A 16 L disinfectant tank is filled through this neck. The tank works only while it is airtight, so neck and cap must seal each time.

- Datum: the face that the cap's flange lands on, z = 0, down negative.
- Tank roof: PP, 4 mm thick, top face at z = −2, with a 72 mm hole.
- Cap: 76 mm flange; an O-ring of 2.5 mm cord in a groove 59.6 mm across at its root, between z = −1.5 and −4.65; below it an M60 × 2 male thread from z = −9.65 to −19.
- The O-ring should be squeezed by about 12% and must not rub over the thread.
- A cover panel surrounds the neck with an 83 mm hole.
- Opened daily by hand, wet with disinfectant.
- Quantity: 300 a year.

Two joints must be airtight: neck to tank for good, cap to neck every day. PP settles the first, because it spin-welds into the PP roof. A 71.8 mm body centres in the hole, and an 82 mm flange, 2 mm thick, lies on the roof and just fits inside the cover panel.

For the cap, the O-ring gets a plain bore of its own above the thread. At 64 mm it leaves (64 − 59.6) / 2 = 2.2 mm for the 2.5 mm cord, a squeeze of 12%. The bore is 8 mm deep, so the ring stays on smooth wall, and a 0.5 mm chamfer leads it in. Being wider than the M60 × 2 thread below, the bore keeps the ring off the crests.

The thread runs from −8 to −19 mm, the whole length of the cap's. The wall is 3.9 mm beside the seal, stiff enough to stay round.

Turning from thick-walled tube gives a true sealing bore without a mould. More than half of the tube goes to chips, since the flange is so much wider than the body, but at 300 a year that PP costs far less than a mould.

The part in CadQuery (millimetres):

```python
"""Filler neck."""

import cadquery as cq

FILL_D = 72
NECK_D = 82
NECK_T = 2
NECK_L = 19
NECK_BORE = 64
NECK_SEAL = 8
CAP_THREAD = 60


def make_filler_neck():
    """Spin-welded into the tank's roof; z = 0 is its top face. A plain bore for the cap's O-ring lies above the thread."""
    r, bore, core = FILL_D / 2 - 0.1, NECK_BORE / 2, CAP_THREAD / 2
    return (
        cq.Workplane("XZ")
        .polyline([(core, -NECK_L), (r - 1, -NECK_L), (r, 1 - NECK_L), (r, -NECK_T), (NECK_D / 2, -NECK_T), (NECK_D / 2, 0), (bore + 0.5, 0), (bore, -1),
                   (bore, -NECK_SEAL), (core, -NECK_SEAL)])
        .close()
        .revolve(360, (0, 0, 0), (0, 1, 0))
    )


result = make_filler_neck()
```
